Two small ball bearings carry a wheel's axle side by side, and a loose piece keeps them apart so that they resist tilting.

Requirements:
- The bearings are 3 × 6 × 2.5 mm, and their facing sides stand 2 mm apart.
- Their inner rings are 4.1 mm across outside. The outer rings stand still in a 6 mm bore.
- The piece slips over a 3 mm axle and turns with it.
- It passes up to 20 N from one inner ring to the other when the wheel is pushed sideways.
- 3,000 a year, for indoor use without added grease.

The piece may touch only the inner rings. If it reached the still outer rings, it would brake the axle. Its outside is therefore 4 mm, just under the rings' 4.1 mm.

The 3.1 mm bore slips over the axle with 0.05 mm a side, which still keeps the ring centred on the bearing faces. That leaves a wall of 0.45 mm and an end face of 5 mm², so 20 N gives 4 MPa.

Only the 2 mm length and the squareness of the ends matter. Turning from brass bar gives both, and brass cuts cleanly at this wall thickness.

The model, in CadQuery:

```python
"""Bearing spacer."""

import cadquery as cq

SPACER_L = 2
COLLAR_D = 4
SPACER_BORE = 3.1

result = (
    cq.Workplane("XY")
    .circle(COLLAR_D / 2)
    .circle(SPACER_BORE / 2)
    .extrude(SPACER_L)
)
```
